- Short strut in a toy car's frame. Its hardest place is at the rear axle, where it is the outermost bearing.
- Datum: the axle's centre. The 4.8 mm cross axle, with arms 1.8 mm wide, turns in it there; friction pins fix it at 8 and 16 mm above. The pins need 4.9 mm holes with 6.2 × 0.8 mm counterbores at both faces.
- Room: 8.2 mm along the axle, and within 23 mm of the axle's centre, since the tyre turns around it.
- With 5 N on the tyre, about 9 N acts on the axle hole.
- Elsewhere the same piece joins beams at any of its three holes, either way up.
- 240,000 a year for these places.

Three holes at 8 mm are all the tyre allows: with round ends the beam reaches 19.7 mm from the axle, and a fourth hole would take it to 27.7.

Load hardly matters. The bearing length between the counterbores is 6.2 mm, and at worst the axle rests on one 1.8 mm arm, so 9 N is 9 / (1.8 × 6.2) = 0.8 MPa. ABS is good enough, and it holds the hole sizes on which the pins' snap depends.

The section is 7.4 mm wide and 7.8 mm thick. All three holes are the same and counterbored at both faces, so it can't be fitted the wrong way up. Between them I sink hourglass pockets 1.2 mm deep into both faces, to thin the thick lumps that would leave sink marks. The tool parts through the middle, where the holes are narrowest, with the gate on one end.

The part in CadQuery (millimetres):

```python
"""Beam 3. The origin is the axle's centre, halfway through the thickness; x runs up the strut, and z along the axle."""

import math
import cadquery as cq

PITCH = 8
BEAM_W = 7.4
BEAM_T = 7.8
HOLE, CBORE, CBORE_H = 4.9, 6.2, 0.8
WEB_W, WEB_H = 5.0, 1.2  # core-outs between the holes of a beam
DRAFT = 0.6
SLOPE = math.tan(math.radians(DRAFT))
HALF = BEAM_T / 2


def pin_hole(half=HALF):
    """Pin hole along z, counterbored at both ends and narrowest in the middle."""
    z = half - CBORE_H
    side = [(HOLE / 2 + SLOPE * z, z), (CBORE / 2 - 0.05, z), (CBORE / 2, half + 0.1), (0, half + 0.1)]
    return (
        cq.Workplane("XZ")
        .polyline([(r, -h) for r, h in side[::-1]] + [(HOLE / 2, 0)] + side)
        .close()
        .revolve(360, (0, 0), (0, 1))
    )


def core_out():
    """The hourglass pockets on both faces of a beam, between a hole at the origin and the next along x."""
    face = cq.Workplane("XY", origin=(0, 0, -HALF))
    posts = (
        face.pushPoints([(0, 0), (PITCH, 0)])
        .circle(BEAM_W / 2 - math.tan(math.radians(3)) * WEB_H)
        .extrude(WEB_H, taper=-3)
    )
    pocket = face.center(PITCH / 2, 0).rect(PITCH / 2, WEB_W).extrude(WEB_H, taper=3).cut(posts)
    return pocket.mirror("XY", union=True)


count = 3

holes = [(i * PITCH, 0) for i in range(count)]
length = (count - 1) * PITCH + BEAM_W

part = (
    cq.Workplane("XY")
    .center((length - BEAM_W) / 2, 0)
    .slot2D(length, BEAM_W)
    .extrude(HALF, taper=DRAFT)
    .mirror("XY", union=True)
)
for x, y in holes[:-1]:
    part = part.cut(core_out().translate((x, y, 0)))
for x, y in holes:
    part = part.cut(pin_hole().translate((x, y, 0)))

result = part
```
